- The turning part of a motor-set oil valve in a knee brace: shut it holds the wearer, open it lets the knee swing.
- Depths are from the block's end face.
- Bore: 6 mm, honed, from 15 to 36.5 mm deep; its bottom opens into low-pressure oil.
- Supply: up to 300 bar, by a 3 mm drilling straight across the bore at 20.5 mm.
- Above the bore: an oil-filled chamber, 11 mm wide, with a low-pressure drilling at 10 mm. Its lid reaches 6.4 mm deep and seals a 3 mm shaft; under it lies a PTFE washer, 3.2 × 7 × 0.5 mm.
- Motor: a blade 1 × 2 mm, down to 2.7 mm deep; 27 mN m.
- Return spring: 0.5 mm wire on a radius of 3.3 mm, up to 17 mN m toward shut.
- Stop: a 1.5 mm pin, 3.25 mm off the axis in both directions, for both ends of 90 degrees.
- Fine control near shut; hardly any leakage. 300 a year.

Only 6 mN m is left after the return spring's 17 and the 4 of seal and washer, so a tight seal on the working land is out. A close fit does the sealing. The rotor is turned from 420, hardened, and ground to match its bore with 0.006 mm of play.

It is hollow, 3.2 mm, and open at the tip. A 2.2 mm port through it meets the supply when open and lies across it when shut. A second port joins the chamber to the same hollow, so oil stands at both ends and only the thin stem's area pushes it outward. A groove round the land spreads the pressure, which would otherwise press the rotor sideways and jam it.

Two notches, 0.4 mm wide and 0.2 mm deep, open before the port and give the fine control. A 9 mm collar is slotted for the spring's leg. A flat 2.5 mm from the axis meets the stop pin at both ends. A 1.1 mm slot takes the motor's blade.

The part in CadQuery (millimetres):

```python
"""Valve rotor. z = 0 is the block's end face, z points out of the block; the sizes from 120 to 150 count from a plane 150 mm below that face."""

import cadquery as cq

BLOCK_TO = 150
VALVE_D = 6
ROTOR_TIP = 120
ROTOR_BORE = 3.2
STEM_D = 3
ROTOR_SLOT = (1.1, 3)
ROTOR_COLLAR = (9, 1.5)
ROTOR_FLAT = 2.5
CHAMBER = (11, 15)
ROTOR_GLAND = (12, 6.4)
ROTOR_WASHER = (3.2, 7, 0.5)
LEG_SLOT = 3.1
LAP = 0.006  # the rotor is ground to match its honed bore with this play; at 50 N m the shut knee creeps 0.3 degrees a second
BALANCE_U, PORT_U, PORT_D = 127.2, 130.4, 2.2  # a groove takes the pressure all round the rotor, so that it doesn't press it sideways
NOTCH_U, NOTCH_ANGLE, NOTCH_WIDE, NOTCH_DEEP = 130, 24, 0.4, 0.2  # from 17 to 38 degrees of the rotor, two notches meter 0 to 0.16 mm2
LOW_U = 140
COLLAR_TOP = 0.1 - CHAMBER[1] + ROTOR_COLLAR[1]


def groove(r, root, start, wide):
    return [(r, start), (root, start), (root, start + wide), (r, start + wide)]


r, tip, low = (VALVE_D - LAP) / 2, ROTOR_TIP - BLOCK_TO, LOW_U - BLOCK_TO  # drawn shut: the supply port lies across its drilling
collar, under = ROTOR_COLLAR[0] / 2, COLLAR_TOP - ROTOR_COLLAR[1]
stem, shoulder = STEM_D / 2 - 0.02, -ROTOR_GLAND[1] - ROTOR_WASHER[2]  # oil lies on both ends, so that only the stem's area pushes it on its washer
rotor = (
    cq.Workplane("XZ")
    .polyline([(ROTOR_BORE / 2, tip), (r - 0.5, tip), (r, tip + 0.8), *groove(r, 2.4, BALANCE_U - BLOCK_TO, 1.1), (r, under), (collar, under), (collar, COLLAR_TOP),
               (2.8, COLLAR_TOP), *groove(2.8, 2.3, low - 2, 4), (2.8, shoulder), (stem, shoulder), (stem, -0.6), (stem - 0.25, -0.05), (0, -0.05),
               (0, low + 1.3), (ROTOR_BORE / 2, low + 1.3)])
    .close()
    .revolve(360, (0, 0, 0), (0, 1, 0))
)
ports = cq.Workplane("XZ").pushPoints([(0, PORT_U - BLOCK_TO), (0, low)]).circle(PORT_D / 2).extrude(4, both=True)
notches = (
    cq.Workplane("XY", origin=(0, 0, NOTCH_U - BLOCK_TO))
    .polarArray(r, 90 - NOTCH_ANGLE, 360, 2)
    .box(2 * NOTCH_DEEP, VALVE_D, NOTCH_WIDE)
)
slot = cq.Workplane("XY").box(ROTOR_SLOT[0], 10, 2 * ROTOR_SLOT[1])
# for the return spring's leg
leg_slot = cq.Workplane("XY").box(ROTOR_SLOT[0], 2, ROTOR_COLLAR[1]).translate((0, LEG_SLOT + 1, under + ROTOR_COLLAR[1] / 2))
# this flat meets the stop pin at shut and at open, and the motor's encoder counts from there
flat = cq.Workplane("XY").box(3, 10, 4).translate((ROTOR_FLAT + 1.5, 0, under + 2))

result = rotor.cut(ports).cut(notches).cut(slot).cut(leg_slot).cut(flat)
```
